- Needed: 40,000 a year, for the lid of a pool robot. The part leads the pump's water from a mouth below to a spout at the lid's rear, and carries the lid's latch.
- Datum: floor z 0, middle plane y 0, x forward.
- Mouth below: passage x 29 to 50, y ±44, with a 4 mm sponge seal on a land at z 202.6. The sponge is 3.5 mm wide, and its corners are rounded to 8 mm inside and 11.5 mm outside.
- Spout in the lid skin: x -112 to -88, y ±29, sill z 236. Above the sill it is open to the rear too, and a cheek on each side, at most 1.9 mm thick, stands 0.2 mm over the duct's walls.
- Lid skin above: underside about z 238 at x 36 and z 249 at x -72, on the middle plane. Its bosses for 2.9 mm screws end at z 223.3, x 60.5, y ±19.5. Pads at y ±29 end 0.2 mm above the latch's pivots and keep them down. At x 35.2 a rib runs outward from each side of the duct, and reaches down to the deck.
- Deck shelf below the latch: top z 210, with a pad up to z 210.7 at about x 58 to 74, y ±24. It is open round the mouth, forward to x 53.5 and out to y ±48.
- Lid panel below: a tray from x -97 to 25, its floor's top at z 212.5. Its front and rear walls end 0.2 mm under the duct, and bear it when the water presses it down.
- Latch: 4 mm pivots on the axis x 71, z 226, reaching y ±32; swings 20°. Its spring, 7 mm outside and 5.4 inside, stands at x 60 and needs 11.5 mm under the latch.
- Flow: about 15 m³/h at up to 10 kPa. Hidden from the sun, but for the ramp's end under the spout.

A closed, curved tube would need a core that cannot be drawn. This duct is therefore an open trough, and the lid skin is its roof, 0.15 mm above the walls. It moulds with straight pulls, in ABS since sun reaches only the ramp's end, through the spout, where it may fade. The walls are 2 mm, but round the front of the mouth 2.9 mm at the flange and 2.3 mm at the top.

From the mouth, 92 mm wide outside, it narrows to 61 mm toward the spout. The floor runs level and then climbs at 45° to the sill. The mouth's foot stands at z 205.4 and squeezes the sponge from 4 to 2.8 mm, or 30%. The mouth's two rear corners are rounded from the foot up to the floor, to 8 mm inside and 10 mm outside, like the front ones, so the foot's whole 2 mm stands on the sponge. Square, they would overlap the rounded sponge by only 0.15 mm, and a sponge laid slightly askew would leak there. Rounded inside only, they would be 6 mm thick and sink. The floor's bend runs round these corners too, and lies up to 1.6 mm higher there over the lid panel's front wall, which bears the duct between them, over 72 mm.

The latch's shelf is moulded on in front, which saves a bracket. Two seats, 4.3 mm wide and open on top, let the 4 mm pivots drop in. A 4.5 mm peg centres the spring, and two stops end the swing at 20°. Two bosses take the screws into the skin from below, where they are hidden.

The part in build123d (millimetres):

```python
"""Duct."""

import functools
import math
from build123d import *

WALL = 2.5
CLEAR = {2.9: 3.2, 3.5: 3.8, 4.2: 4.5}
LEFT, RIGHT = 1, -1
SIDES = (RIGHT, LEFT)
TOP_Z = 221.5
TOP_SLOPE = 0.107
CROWN = [(162, -1.5, 100, 0), (144, 1.5, 100, 0), (126, 5, 116, 0), (108, 9.5, 122, 0), (90, 14.5, 125, 0), (72, 19, 127, 0),
         (54, 22, 127, 0), (36, 22.5, 127, 0), (18, 21, 127, 1.5), (0, 18, 127, 4), (-18, 15.5, 126, 5.5), (-36, 13, 123, 6.5),
         (-54, 11, 120, 8), (-72, 9, 116, 13.5), (-90, 6.5, 108, 17.5), (-108, 3, 96, 15.5), (-126, -1, 90, 10)]
SPINE_HALF, SPINE_FLANK = 43, 15
CROWN_Y = (9, 18, 26, 31, 34, 36.5, 39, 41.5, 44, 46.5, 49, 52, 56, 62, 72, 86, 104, 122, 140)
SHELF_Z = 210
LID_RIB_X = 35.2
SPOUT, MOUTH, MOUTH_Z = (-112, -88, -29, 29), (27, 52, -46, 46), 205.4
SILL_Z = 236
RAMP_X = -91.5
DUCT_Z, DUCT_WALL, DUCT_SCREW, DUCT_BOSS_Z, LATCH_SHELF_Z = 213, 2, (60.5, 19.5), 223.3, 213.3
LATCH = (71, 226)
LATCH_D = 4
LATCH_OPEN = 20
SPRING_X = 60


def tan(degrees):
    return math.tan(math.radians(degrees))


def polar(r, degrees, about=(0, 0)):
    return about[0] + r * math.cos(math.radians(degrees)), about[1] + r * math.sin(math.radians(degrees))


def rect(x0, x1, y0, y1, r=0):
    return [(x0, y0, r), (x1, y0, r), (x1, y1, r), (x0, y1, r)]


def mirrored(half):
    """Corners on both sides of y = 0 from those of one side."""
    return half + [(x, -y, *r) for x, y, *r in reversed(half) if y]


def outline(corners, inset=0, z=0):
    """A closed line through corners (x, y, radius), moved in by inset."""
    if sum(a[0] * b[1] - b[0] * a[1] for a, b in zip(corners, corners[1:] + corners[:1])) < 0:
        corners = corners[::-1]
    points, ends = [Vector(c[0], c[1], z) for c in corners], []
    for k, p in enumerate(points):
        a, b = (p - points[k - 1]).normalized(), (points[(k + 1) % len(points)] - p).normalized()
        turn = math.atan2(a.cross(b).Z, a.dot(b))
        p = p + Vector(0, 0, 1).cross(a + b) * (inset / (1 + a.dot(b)))
        r = max(corners[k][2] - math.copysign(1, turn) * inset, 0.3) if any(corners[k][2:]) else 0
        reach = r * math.tan(abs(turn) / 2)
        ends.append((p - a * reach, p + (b - a).normalized() * r * (1 / math.cos(turn / 2) - 1), p + b * reach, r))
    edges = []
    for here, after in zip(ends, ends[1:] + ends[:1]):
        edges += [Edge.make_three_point_arc(*here[:3])] if here[3] else []
        edges.append(Edge.make_line(here[2], after[0]))
    return Wire(edges)


def pad(corners, z0, z1, draft=1, inset=0):
    """The outline at z0, carried to z1 and narrowing by the draft on the way (a negative draft widens it)."""
    if not draft:
        return Solid.extrude(Face(outline(corners, inset, z0)), (0, 0, z1 - z0))
    return Solid.make_loft([outline(corners, inset, z0), outline(corners, inset + abs(z1 - z0) * tan(draft), z1)], ruled=True)


def across(corners, y0, y1, inset=0):
    """An outline in x and z, carried from y0 to y1."""
    return Solid.extrude(Face(Plane.XZ.offset(-y0) * outline(corners, inset)), (0, y1 - y0, 0))


def rod(d, a, b, draft=0):
    """A round boss or hole of diameter d at a, narrowing by the draft toward b."""
    way = Vector(b) - Vector(a)
    plane = Plane(a, z_dir=way)
    return Solid.make_cone(d / 2, d / 2 - way.length * tan(draft), way.length, plane) if draft else Solid.make_cylinder(d / 2, way.length, plane)


def post(d, at, z0, z1, draft=0):
    return rod(d, (*at, z0), (*at, z1), draft)


def pairs(points):
    return [(x, side * y) for x, y in points for side in SIDES]


def cut(*tools):
    add(list(tools), mode=Mode.SUBTRACT)


def keep(tool):
    add(tool, mode=Mode.INTERSECT)


def rim_z(x):
    return TOP_Z - TOP_SLOPE * x


def ease(t):
    t = min(max(t, 0), 1)
    return t * t * (3 - 2 * t)


@functools.cache
def crown(depth=0):
    """All that lies under the top of deck and lid, deeper than depth."""
    sections, spots = [], [*(-y for y in reversed(CROWN_Y)), 0, *CROWN_Y]
    for x, rise, half, spine in CROWN:
        points = []
        for y in spots:
            flank = ease((SPINE_HALF - 0.45 * depth - abs(y)) / SPINE_FLANK + 0.5)
            points.append((x, y, rim_z(x) + rise * (1 - (y / half) ** 2) + spine * flank - depth))
        foot = [points[-1], (x, 140, 150), (x, -140, 150), points[0]]
        sections.append(Wire([Edge.make_spline(points, parameters=spots), *map(Edge.make_line, foot, foot[1:])]))
    return Solid.make_loft(sections)


def nozzle(grow=0):
    """The step at the end of the duct's walls, in which the spout's cheeks stand."""
    return across([(-150, SILL_Z), (SPOUT[1], SILL_Z), (SPOUT[1] + 3, 285), (-150, 285)], -80, 80, -grow)


def duct_body(inset=0, bottom=MOUTH_Z):
    """The duct's outside, or its passage: up from the mouth, aft under the spine, and up to the spout."""
    half = [(SPOUT[0] - 1.5, 30.5, 2.5), (-45, 30.5, 60), (10, MOUTH[3], 40), (MOUTH[1], MOUTH[3], 10)]
    under = [(MOUTH[0] + 0.3, 190), (MOUTH[0] - 0.2, DUCT_Z, 6), (RAMP_X, DUCT_Z, 30), (RAMP_X - 35, DUCT_Z + 35), (RAMP_X - 35, 190)]
    # what lies under the floor is turned about the mouth's rear corners, which rounds them like the sponge; 9.9 lets it cross the side walls at a clear angle
    x, y = MOUTH[0] + 10, MOUTH[3] - 9.9
    corners = [Solid.revolve(Face(Plane.XZ.offset(-side * y) * outline(under, -inset)), 90, Axis((x, side * y, 0), (0, 0, -side))) for side in SIDES]
    return pad(mirrored(half), bottom, 260, -0.75, inset) - [across(under, -y, y, -inset), *corners]


def mouth_front(inset):
    """The outline of the duct's mouth ahead of the lid's rib, moved in by inset."""
    return mirrored([(LID_RIB_X + 1.3, MOUTH[3] - inset), (MOUTH[1] - inset, MOUTH[3] - inset, 10 - inset)])


seat = LATCH_SHELF_Z
with BuildPart() as duct:
    add(duct_body())
    # the flange round the mouth covers the gap in the deck
    add([pad(mouth_front(-1), seat - 1, 240, 0.75), pad(mouth_front(-4.5), SHELF_Z + 0.2, seat - 0.6, 0)])
    cut(duct_body(DUCT_WALL, MOUTH_Z - 1.4), nozzle())
    keep(crown(WALL + 0.15))
    # the shelf that carries the latch: seats, screw wells, spring peg and stop
    add(pad(rect(MOUTH[1] - 1, LATCH[0] + 5, -33, 33), seat - 2.3, seat, 0))
    add([pad(rect(LATCH[0] - 4.5, LATCH[0] + 4.5, y - 1.8, y + 1.8), seat - 1, LATCH[1] + 1) for y in (-29, 29)])
    cut(across([(LATCH[0] + side * (LATCH_D / 2 + 0.15), z, r) for side, z, r in ((-1, 230, 0), (-1, LATCH[1] - 2.15, 2.1), (1, LATCH[1] - 2.15, 2.1), (1, 230, 0))], -34, 34))
    add([post(10.5, at, seat - 1, DUCT_BOSS_Z, 1) for at in pairs([DUCT_SCREW])])
    cut(*(post(7, at, seat - 3, DUCT_BOSS_Z - 2, 1) for at in pairs([DUCT_SCREW])), *(post(CLEAR[2.9], at, seat, DUCT_BOSS_Z) for at in pairs([DUCT_SCREW])))
    add(post(4.5, (SPRING_X, 0), seat - 1, seat + 2.5, 3))
    stop_x, stop_z = polar(math.hypot(15, WALL / 2), 180 + math.degrees(math.atan(WALL / 2 / 15)) + LATCH_OPEN, LATCH)
    add([pad(rect(stop_x - 1.5, stop_x + 1, y - 1, y + 1), seat - 1, stop_z) for y in (-7.5, 7.5)])

result = duct.part
```
